Between a level plate and a leaning objective turret we need a solid link that sets the angle. Datum: the optical axis, with heights down from the plate's flat underside, which reaches from 33 mm behind the axis to 37 in front. Below is the turret's cover, 86 mm across. Its flat top leans 15°, lower in front, and its centre lies 20.7 mm behind the optical axis and 16.2 below the plate. A boss, 12 across and 7.5 high, stands square on that centre and must touch nothing. A motor on the cover begins 34 mm to the right. Light, 16 mm wide, goes straight up the optical axis. The link carries about 1.1 kg, and objectives are screwed in by hand. Cover and plate must return to within 0.02 mm after service. The run is 150 a year.

The load is small, so the angle and repeatable seats matter. A solid block milled from 6061 gives both: level on top and cut at 15° below, 13 mm thick at the rear and 28 in front. It is 44 wide, well clear of the motor, with a round front.

A 20 mm bore passes the light. Square to the sloping face, a pocket 13 wide and 8 deep leaves 0.5 mm all round the boss.

Screws clamp and dowels locate. On top are two dowels, 44 mm apart along the middle, and two M4 threads behind the bore. The sloping face has two dowels, 34 mm apart, and four M3 threads for the cover. All the dowels are pressed into this piece, so the cover and the plate lift off and go back to the same place.

The model, in FreeCAD:

```python
"""Nosepiece wedge. The optical axis is x = y = 0, with +x to the front and +y to the right; z points up, and the plate's underside is at z = 276."""

import math
import FreeCAD as App
import Part
from FreeCAD import Vector

PITCH = {2: 0.4, 2.5: 0.45, 3: 0.5, 4: 0.7, 5: 0.8, 6: 1.0}
DOWEL_PRESS = 2.99
DOWEL_IN = 4.5
UP = Vector(0, 0, 1)
DOWN = Vector(0, 0, -1)
RIGHT = Vector(0, 1, 0)
SIDES = (-1, 1)

SHOULDER_Z = 233
CONE = 104
TILT = 15
NOSEPIECE = App.Placement(Vector(0, 0, SHOULDER_Z + CONE), App.Rotation(RIGHT, TILT)) * App.Placement(
    Vector(0, 0, -CONE * math.cos(math.radians(TILT))), App.Rotation()
)
NOSE_COVER_Z = (12.3, 20.5)
NOSE_BOSS_D = 12
NOSE_BOSS_HIGH = 7.5
NOSE_BOSS_ROOM = 0.5
NOSE_COVER_HOLES = [Vector(x, s * y, NOSE_COVER_Z[0] + 3.2) for x, y in ((-6, 14), (12, 17)) for s in SIDES]
NOSE_COVER_DOWELS = [Vector(3, s * 17, NOSE_COVER_Z[1]) for s in SIDES]
NOSE_PLATE = (-33, 37, -100, 32)
NOSE_PLATE_Z = (276, 288)
WEDGE_SCREWS = [Vector(-16.5, s * 10, NOSE_PLATE_Z[0] + 8) for s in SIDES]
WEDGE_DOWELS = [Vector(x, 0, NOSE_PLATE_Z[0]) for x in (-28, 16)]


def moved(frame, points):
    return [frame.multVec(point) for point in points]


def drilled(piece, points, way, d, depth, blind=False):
    """A hole from each point along way; a blind one ends in a drill tip."""
    for point in points:
        piece = piece.cut(Part.makeCylinder(d / 2, depth, point, way))
        if blind:
            piece = piece.cut(Part.makeCone(d / 2, 0, 0.3 * d, point + way * depth, way))
    return piece


def tapped(piece, points, way, size, start, depth):
    """The thread begins start below each point; the hole is drilled two pitches deeper."""
    core, floor = size - PITCH[size], depth + 2 * PITCH[size]
    mouths = [point + way * start for point in points]
    piece = drilled(piece, mouths, way, size, depth)
    return drilled(piece, [mouth + way * depth for mouth in mouths], way, core, floor - depth, blind=True)


def dowel_seats(piece, points, way):
    """The holes that dowels are pressed into; each point lies on the joint."""
    return drilled(piece, points, way, DOWEL_PRESS, DOWEL_IN + 0.7, blind=True)


def make_nosepiece_wedge():
    rear, height = NOSE_PLATE[0], NOSE_PLATE_Z[0] - 240
    a, b = Vector(0, 22, 240), Vector(rear, 22, 240)
    c, d = Vector(rear, -22, 240), Vector(0, -22, 240)
    profile = Part.Wire([
        Part.LineSegment(a, b).toShape(),
        Part.LineSegment(b, c).toShape(),
        Part.LineSegment(c, d).toShape(),
        Part.Arc(d, Vector(22, 0, 240), a).toShape(),
    ])
    piece = Part.Face(profile).extrude(UP * height)
    corners = [
        e for e in piece.Edges
        if abs(e.CenterOfMass.x - rear) < 1e-4 and abs(abs(e.CenterOfMass.y) - 22) < 1e-4
    ]
    piece = piece.makeFillet(2, corners)

    # the sloping underside, where the nose cover sits
    below = Part.makeBox(200, 200, 100, Vector(-100, -100, NOSE_COVER_Z[1] - 100))
    piece = piece.cut(below.transformed(NOSEPIECE.toMatrix()))
    piece = piece.cut(Part.makeCylinder(10, height, Vector(0, 0, 240)))

    nose_up = NOSEPIECE.Rotation.multVec(UP)
    piece = tapped(piece, WEDGE_SCREWS, DOWN, 4, 8, 9.5)
    piece = drilled(
        piece, moved(NOSEPIECE, [Vector(0, 0, NOSE_COVER_Z[1])]), nose_up,
        NOSE_BOSS_D + 2 * NOSE_BOSS_ROOM, NOSE_BOSS_HIGH + NOSE_BOSS_ROOM,
    )
    piece = dowel_seats(piece, WEDGE_DOWELS, DOWN)
    piece = dowel_seats(piece, moved(NOSEPIECE, NOSE_COVER_DOWELS), nose_up)
    piece = tapped(piece, moved(NOSEPIECE, NOSE_COVER_HOLES), nose_up, 3, 5, 6.5)
    return piece.removeSplitter()


result = make_nosepiece_wedge()
Part.show(result)
```
